- One of two upright walls of a potato planter's tower. A chain of seed cups runs between them. Datum: wheel axle centre, x rearward, z up.
- The 20 mm axle runs in a bought flange bearing with two M8 bolts at x = ±35.75. A rail fixed to the wall above the bearing takes its upward load of about 525 N: 225 N from the weight of planter and seed, and 300 N from the pull of the cup chain.
- The upper shaft's bearing carrier has a 30 mm round nose that passes through the wall. Its centre is at z = 431.8, adjustable 5 mm down and 10 mm up, and the wall must guide it fore and aft.
- The drop shaft's edge joins at x = -45.5. A throat guard joins at x = 78, from z = -31 to 87. Another plate continues the wall above z = 491. The hopper's front edge is welded to the wall's outer face, along a line from x = 78, z = 87 through about x = 60, z = 170 and x = 50, z = 280 to x = 36 at the top. The wall must reach back to that line, or seed spills.
- Cups 60 mm wide rise centred on x = 78. Above z = 90 or so, seed must reach them from the sides.
- The frame is welded, is not machined afterwards, and works in wet soil.
- 2,000 a year.

The rail spreads the bearing's 525 N along the wall, a light load, so 2 mm S235 is enough. It is laser-cut, because every hole must be right before welding, and painted afterwards.

The axle hole is 24 mm, 2 mm clear all round, and the M8 holes are 9 mm, so the bearing can settle where the shaft wants it.

The carrier's nose runs in a slot 31 mm wide, with 0.5 mm each side. The slot spans z = 407 to 481. The nose needs 411.8 to 456.8 over its full adjustment. Ten millimetres of plate remain above the slot.

The rear edge stands at x = 78 up to z = 87, where the throat guard is welded on. It then steps forward to x = 68 at z = 127 and leans to x = 36 at the top. That follows the hopper's edge, which the wall has to meet. Of the rising cups, whose rings span x = 48 to 108, it uncovers the rear two thirds at z = 127 and the whole from about z = 355, so the pile can close in on them from both sides.

The part in FreeCAD (millimetres):

```python
"""Side plate, drawn flat: x is rearward, y is up with the axle's centre at y = 263, and z is the thickness."""

from math import cos, radians
import FreeCAD as App
import Part
from FreeCAD import Vector

AXLE_Z = 263
SHEET = 2
WALL_Z = 232
FILLER_Z = 754
CHUTE_X = -70
CHUTE_R = 45
CHUTE_MOUTH = 57
WALL_X = CHUTE_X + CHUTE_R * cos(radians(CHUTE_MOUTH))
WALL_REAR = 36
WALL_KNEE = (68, 390)
THROAT_X, THROAT_TOP = 78, 350  # top
FLANGE_PITCH = 71.5
SLOT_W, SLOT_Z = 31, (670, 744)
AXLE_HOLE = 24
M8_HOLE = 9

outline = [(WALL_X, WALL_Z), (THROAT_X, WALL_Z), (THROAT_X, THROAT_TOP), WALL_KNEE,
           (WALL_REAR, FILLER_Z), (WALL_X, FILLER_Z), (WALL_X, WALL_Z)]
plate = Part.Face(Part.makePolygon([Vector(x, y, 0) for x, y in outline])).extrude(Vector(0, 0, SHEET))

slot = Part.makeBox(SLOT_W, SLOT_Z[1] - SLOT_Z[0], SHEET, Vector(-SLOT_W / 2, SLOT_Z[0], 0))
slot = slot.makeFillet(SHEET, [e for e in slot.Edges if e.BoundBox.ZLength > SHEET / 2])

holes = [
    Part.makeCylinder(diameter / 2, SHEET, Vector(x, AXLE_Z, 0))
    for x, diameter in [(0, AXLE_HOLE), (-FLANGE_PITCH / 2, M8_HOLE), (FLANGE_PITCH / 2, M8_HOLE)]
]

result = plate.cut([slot] + holes)
Part.show(result)
```
